A stuffed ear on a robot fox is made of two shells that meet edge to edge in one upright plane. This shell is the front of the left ear and, turned round, the back of the right. Datum: the middle of the head's crown, in the seam plane; x runs outward along the crown, which falls by 5 degrees toward the side, and y up, square to it.

- Head: the ear stands on the crown from x = 4 to 77 mm inside its felt, 2 to 79 mm with it. The head's own cover is 2 mm felt in orange.
- Second shell: the mirror image, behind the same plane.
- Patch: a thin lining lies on the front, from x = 15 to 64 at the base and up to y = 54. It needs a gently sloping, almost flat bed.
- Height: the shelf allows 110 mm above the crown.
- Use: bent, squeezed and pulled by children; it must stand up again with its stuffing.
- Twenty a year.

An ear that swells in two directions cannot be folded from a flat piece without darts. I stretch 2 mm orange felt over a form of the stuffing's shape and trim it along the seam. One simple form is reasonable for twenty a year.

Measured inside the felt, the outline fills the seat on the crown, 4 to 77 mm out, and rises to a rounded tip 68 mm up, set outward of the ear's middle. The lower edge is cut straight at the crown, where it meets the head.

From the seam the shell rounds up to a nearly flat land, 11 mm deep at the crown and sloping back by 3 degrees to about 8 mm near the tip. The lining lies on that land. With the second shell the ear is some 26 mm thick at its base, felt included, which gives the stuffing enough depth to hold it upright.

The part in CadQuery (millimetres):

```python
"""Left ear front."""

import math
import cadquery as cq

FELT = 2
RING_STEP = 5
EAR_RIM = [(40, -26), (70, -20), (77, -2), (77, 15), (72, 35), (65, 53), (58, 64), (49, 68), (39, 65), (26, 53), (15, 34), (6, 14), (3.5, -4), (12, -21)]
EAR_LAND = [(40, -14), (59, -11), (64, 0), (64, 15), (61, 31), (55, 46), (48, 52), (38, 44), (28, 29), (20, 14), (16, 0), (21, -11)]
EAR_RISE = 11
EAR_LEAN = 3


def slope(degrees):
    return math.tan(math.radians(degrees))


def loop(points):
    """A smooth closed outline, anticlockwise from the middle of its lower side."""
    return cq.Edge.makeSpline([cq.Vector(*p, 0) for p in [*points, points[0]]], tangents=[cq.Vector(1, 0, 0)] * 2, scale=False)


def contours(rim, land, rise, fullness, count, step=RING_STEP):
    """Rings from just under the rim up to the land. rise(point): the crown's height there; fullness(rim point): 2 a round shoulder, 5 a square one."""
    edges, near = [rim.positionAt(k / count) for k in range(count)], range(-(count // 16), count // 16 + 1)
    spokes = [(edge, sum((edges[(k + j) % count] for j in near), cq.Vector()) * (1 / len(near)), land.positionAt(k / count)) for k, edge in enumerate(edges)]
    rings = [[edge - cq.Vector(0, 0, rise(edges[0]) * math.radians(step)) for edge in edges]]
    for angle in range(0, 91, step):
        across, up, ring = abs(math.cos(math.radians(angle))), math.sin(math.radians(angle)), []
        for edge, eased, middle in spokes:
            reach = (across ** fullness(edge) + up ** fullness(edge)) ** (-1 / fullness(edge))
            out = reach * across
            point = middle + (eased - middle) * out + (edge - eased) * out**3  # the rim's corners fade inward
            ring.append(cq.Vector(point.x, point.y, rise(point) * reach * up))
        rings.append(ring)
    return rings


def pad(rings, wall=0.0):
    """The solid lofted through the rings, each point moved outward by wall."""
    sections = []
    for i, ring in enumerate(rings):
        points = []
        for k, point in enumerate(ring):
            climb = sum(((rings[j + 1][k] - rings[j][k]).normalized() for j in (i - 1, i) if 0 <= j < len(rings) - 1), cq.Vector())
            normal = cq.Vector(0, 0, 1) if ring is rings[-1] else (ring[(k + 1) % len(ring)] - ring[k - 1]).cross(climb).normalized()
            points.append(point + normal * wall)
        sections.append(cq.Wire.assembleEdges([cq.Edge.makeSpline(points, periodic=True, parameters=list(range(len(points) + 1)))]))
    return cq.Workplane(obj=cq.Solid.makeLoft(sections))


def above(height=0):
    """What is kept of a panel: all over its seam's plane, from this height up."""
    return cq.Workplane("XY", origin=(-300, height, 0)).box(600, 600, 100, centered=False)


def panel(rings, wall, kept):
    return pad(rings, wall).intersect(kept).cut(pad(rings))


def ear_rings():
    """x runs outward along the crown, y up from it."""
    return contours(loop(EAR_RIM), loop(EAR_LAND), lambda p: EAR_RISE - p.y * slope(EAR_LEAN), lambda p: 2, 64)


def make_left_ear_front():
    """Turned round, it is the right ear's back as well."""
    return panel(ear_rings(), FELT, above())


result = make_left_ear_front()
```
